A small belt stage halves a door motor's speed. This is its driven wheel. Sizes are in mm, and heights are from its end farthest from the gear.
- Belt: 3GT, 3 pitch, 6 wide, centred at height 4.5. The driving pulley has 16 teeth and keeps the belt from running toward the gear; this one must keep it from running the other way.
- Gear: its bronze hub, 13.03 across, is pressed in from height 8 down to 0 and takes 1.9 N m.
- A magnet, 4 across and 2 thick, sits flush in the face toward the gear, 10.5 from the axis, to work a switch.
- Nothing may reach more than 17.5 from the axis.
- 480 a year, indoors, dry.

Half the speed of a 16-tooth pulley means 32 teeth, 29.8 mm across the tips. It is turned from 6061-T6 bar, and the grooves are milled 1.15 mm deep. At this size a bought pulley would still need a new bore and a magnet seat.

The belt has to be held on one side only, so there is a single lip, 1 mm thick and 33 mm across. It stands 1.6 mm above the teeth and stays 1 mm inside the room allowed. With no lip at the other end, the grooves run out freely. The belt goes on last and from the lip's side, as the door's pinion, in mesh with the gear, bars the other: it is laid loose over the lip, then slipped onto the open end of the driving pulley with the motor slid toward this wheel.

The bore is reamed to 13.00, which gives the gear's hub 0.03 mm of press over about 7 mm, after the lead-ins; no key is needed. The magnet's blind seat is 2 mm deep and lies between bore and grooves, with 2 mm of metal inside it.

CAD program (build123d, mm):

```python
"""Large pulley."""

import math
from build123d import *

HUB_D = 13
BELT_PITCH = 3
BELT_CORD = 0.38
PULLEY_TEETH = 32
SMALL_PULLEY_TEETH = 16
PULLEY_D, SMALL_PULLEY_D = (round(count * BELT_PITCH / math.pi - 2 * BELT_CORD, 2) for count in (PULLEY_TEETH, SMALL_PULLEY_TEETH))
PULLEY_W, PULLEY_LIP, PULLEY_LIP_D, TOOTH_GAP, TOOTH_DEEP, TOOTH_FLARE = 8, 1, 33, 2, 1.15, 9  # 3GT grooves, with a floor of R1 for R0.9
MAGNET_R = 10.5
CUT = Mode.SUBTRACT


def polar(centre, radius, angle):
    return centre[0] + radius * math.cos(math.radians(angle)), centre[1] + radius * math.sin(math.radians(angle))


def rounded(points):
    """A polygon of (u, v) or (u, v, corner radius)."""
    with BuildSketch(mode=Mode.PRIVATE) as outline:
        turning = sum(a[0] * b[1] - a[1] * b[0] for a, b in zip(points, [*points[1:], points[0]]))
        Polygon(*[p[:2] for p in (points if turning > 0 else points[::-1])], align=None)
        for u, v, radius in (p for p in points if len(p) == 3 and p[2]):
            fillet(outline.vertices().sort_by_distance((u, v, 0))[0], radius)
    return outline.sketch


def blind(at, way, tap, tap_depth, drill, drill_depth):
    """The room of a tapped blind hole: thread, core and drill point."""
    tip = drill / 2 / math.tan(math.radians(59))
    section = rounded([(0, 0), (tap / 2, 0), (tap / 2, tap_depth), (drill / 2, tap_depth), (drill / 2, drill_depth), (0, drill_depth + tip)]) \
        if tap > drill else rounded([(0, 0), (drill / 2, 0), (drill / 2, drill_depth), (0, drill_depth + tip)])
    return Plane(at, z_dir=way) * Solid.revolve(Plane.XZ * section.face(), 360, Axis.Z)


def turned(profile):
    """A round piece from its half section of (diameter, z)."""
    with BuildPart(mode=Mode.PRIVATE) as piece:
        revolve(Plane.XZ * rounded([(d / 2, z) for d, z in profile]).face(), Axis.Z)
    return piece.part


def bored_round(profile, bore, lead=0.3):
    """A round piece with a through bore and a lead-in at both ends."""
    z0, z1 = profile[0][1], profile[-1][1]
    return turned([(bore, z0 + lead), (bore + 2 * lead, z0), *profile, (bore + 2 * lead, z1), (bore, z1 - lead)])


PULLEY_PROFILE = [(PULLEY_LIP_D, 0), (PULLEY_LIP_D, PULLEY_LIP), (PULLEY_D, PULLEY_LIP), (PULLEY_D, PULLEY_W)]
MAGNET_HOLE = (4, 0, 4, 2)


def grooves(diameter, count):
    with BuildSketch(mode=Mode.PRIVATE) as gaps:
        with PolarLocations(diameter / 2 + TOOTH_GAP / 2 - TOOTH_DEEP, count):
            for s in (1, -1):
                SlotCenterPoint(polar((0, 0), TOOTH_GAP / 2, s * TOOTH_FLARE), (0, 0), TOOTH_GAP)
    return gaps.sketch


with BuildPart() as pulley:
    add(bored_round(PULLEY_PROFILE, HUB_D))
    extrude(Pos(0, 0, PULLEY_LIP) * grooves(PULLEY_D, PULLEY_TEETH), PULLEY_W, dir=(0, 0, 1), mode=CUT)
    add(blind((MAGNET_R, 0, PULLEY_W), (0, 0, -1), *MAGNET_HOLE), mode=CUT)

result = pulley.part
```
